- Fixes a solar panel on top of a toy car's frame. A child fits it, with no glue pot and no tools.
- Below: the level top edges of two upright plates, each 2 mm thick, with outer faces 14 mm apart. The level part is 30.5 mm long.
- Above: the panel's flat underside, 28 mm along the car and 23 mm across, weighing 2.7 g.
- From the panel's rear edge: two wires, 0.8 mm thick, run across under the first 2.5 mm to solder spots 0.5 mm high at the corners. Keep clear of them.
- The panel may stand 1 to 3 mm above the plates.
- Sun, up to 60 °C.
- 10,000 a year.

Double-sided foam tape does the whole job: the child peels it and sticks it down. A steel-rule die cuts it cheaply, so the shape stays a plain rectangle with 1 mm corners.

It is 14 mm wide, to end flush with the plates' outer faces. At 20 mm long, it leaves 4 mm free at each end of a centred panel, which keeps it off the wires at the rear.

Only the plate edges hold it: 2 x 2 x 20 mm, about 80 mm² of adhesive. That is plenty for 2.7 g.

The thickness comes from the wires. At 1.5 mm there is 0.7 mm to spare over a 0.8 mm wire, and the panel still sits low.

The model, in CadQuery:

```python
"""Pad."""

import cadquery as cq

PAD_L, PAD_W, PAD_T, PAD_CORNER = 20, 14, 1.5, 1

result = (
    cq.Workplane("XY")
    .rect(PAD_L, PAD_W)
    .extrude(PAD_T)
    .edges("|Z")
    .fillet(PAD_CORNER)
)
```
